Eight live metal terminals in a 380 V meter need one insulating holder that sets their places. Coordinates in mm: x from the centre, y back from the case seam, z up from the case's underside.

- Terminals: 10 wide, at 13 pitch, from y 12 to 26 and z 6.5 to 30.5. They are put in from above, joined in pairs by bars on top.
- Each has two screws from the front, at z 10.5 and 17.5, heads 6.5, tightened to 2 N m. The terminal must not turn. The case's deck lies at y -3.
- The first, third, fifth and seventh also have a 5.6 screw head at z 27, with a lead going up.
- Wires up to 16 mm² come from below at y 20.25, through 8 mm holes in a case wall 2 thick, into 6.5 bores.
- Ribs on the case, 2 wide, reach over the terminals from behind at z 30.7; others support the holder at y 27.6.
- The terminals run warm at 40 A.
- 50,000 a year.

Warm terminals and screwdriver torque ask for a stiff, heat-resistant insulator: PBT with 30% glass, V0 grade, injection moulded.

Each terminal has its own pocket with 0.2 mm play. The pocket's walls take the 2 N m: over the terminal's 24 mm length that is a couple of at least 83 N. The walls between pockets are 2.8 mm at the floor and a little over 2 at the top, where the draft opens the pockets. They rise 3 mm above the terminals as a barrier between phases.

A slide forms eight oblong wells, 7.3 mm wide at the mouth. They run forward to the deck, so each pair of screw heads is walled in right up to the driver's holes. Open notches 7 mm wide leave room for the lead screws, and 3 mm notches at the back let the case's ribs in.

Under each pocket a funnel narrows from 8 to 6.5 mm and guides the strands into the bore.

CAD program (build123d, mm):

```python
"""Carrier."""

from build123d import *

WALL = 2
DRAFT = 0.6
PLAY = 0.2
PITCH, TERMINAL, TERMINAL_Y, TERMINAL_Z = 13, (10, 14, 24), 12, 6.5
BORE = 6.5
CLAMP_WALL = 5
CLAMP_Z = 4
CLAMP_PITCH = 7
SHANK = 12
HEAD = (6.5, 2.5)
CHIMNEY = 7.3
CHIMNEY_WALL = 1.2
CARRIER_WALL = 1.5
BARRIER = 3
ENTRY = 7
DECK_Y = TERMINAL_Y - SHANK - HEAD[1] - 0.5  # a screw runs out of its thread before its head meets the deck
TAG_HEAD = (5.6, 2.4)
TAG_Z = 27
WIRE_Y, TERMINAL_TOP = TERMINAL_Y + CLAMP_WALL + BORE / 2, TERMINAL_Z + TERMINAL[2]
POLES = [(k - 3.5) * PITCH for k in range(8)]
INLETS = POLES[::2]
CHIMNEY_Z = TERMINAL_Z + CLAMP_Z + CLAMP_PITCH / 2
CARRIER_Y = TERMINAL_Y + TERMINAL[1] + PLAY / 2 + CARRIER_WALL
ON_BASE = (Align.CENTER, Align.CENTER, Align.MIN)
CUT = Mode.SUBTRACT


def pad(spots, size, y0, y1, draft=DRAFT, corner=0):
    """Pads or pockets at (x, z) spots that narrow from y0 to y1; size is a diameter, (wide, high) or a list of corners."""
    way = 1 if y1 < y0 else -1
    with BuildPart() as pads:
        with BuildSketch(Plane((0, y0, 0), (way, 0, 0), (0, -way, 0))):
            with Locations([(way * x, z) for x, z in spots]):
                if isinstance(size, list):
                    Polygon(*[(way * x, z) for x, z in size], align=None)
                elif not isinstance(size, tuple):
                    Circle(size / 2)
                elif 2 * corner == size[0]:
                    SlotOverall(size[1], size[0], rotation=90)
                else:
                    RectangleRounded(*size, corner) if corner else Rectangle(*size)
        extrude(amount=abs(y1 - y0), taper=draft)
    return pads.part


def chimneys(wall, y0, y1, draft):
    """The wells round each pair of clamp screws, with wall added."""
    wide = CHIMNEY + 2 * wall
    return pad([(x, CHIMNEY_Z) for x in POLES], (wide, wide + CLAMP_PITCH), y0, y1, draft, wide / 2)


def tag_notches():
    """The room for a ring tag and its screw on each inlet terminal."""
    wide, high = TAG_HEAD[0] + 1.4, 20
    return pad([(x, TAG_Z + (high - wide) / 2) for x in INLETS], (wide, high), TERMINAL_Y - WALL, TERMINAL_Y + 1, corner=wide / 2)


pocket, middle = (TERMINAL[0] + PLAY, TERMINAL[1] + PLAY), TERMINAL_Y + TERMINAL[1] / 2
floor = TERMINAL_Z - WALL
with BuildPart() as carrier:
    with BuildSketch(Plane.XY.offset(floor)):
        with Locations((0, middle)):
            RectangleRounded(7 * PITCH + pocket[0] + 2 * CARRIER_WALL, pocket[1] + 2 * CARRIER_WALL, 1)
    extrude(amount=TERMINAL_TOP + BARRIER - floor, taper=DRAFT)
    add(chimneys(CHIMNEY_WALL, TERMINAL_Y - 1, DECK_Y, DRAFT))
    # Pockets, with notches for the base's stops and the ring tags
    with BuildSketch(Plane.XY.offset(TERMINAL_Z)):
        with Locations([(x, middle) for x in POLES]):
            Rectangle(*pocket)
    extrude(amount=TERMINAL[2] + BARRIER, taper=-DRAFT, mode=CUT)
    with Locations([(x, CARRIER_Y - 1, TERMINAL_TOP) for x in POLES]):
        Box(3, 4, BARRIER, align=ON_BASE, mode=CUT)
    add([chimneys(0, DECK_Y, TERMINAL_Y + 1, DRAFT), tag_notches()], mode=CUT)
    # Funnels for the wires
    with Locations([(x, WIRE_Y, WALL + PLAY) for x in POLES]):
        Cylinder(ENTRY / 2 + CARRIER_WALL, floor - WALL, align=ON_BASE)
        Cone(ENTRY / 2 + 0.5, BORE / 2, TERMINAL_Z - WALL - PLAY, align=ON_BASE, mode=CUT)

result = carrier.part
```
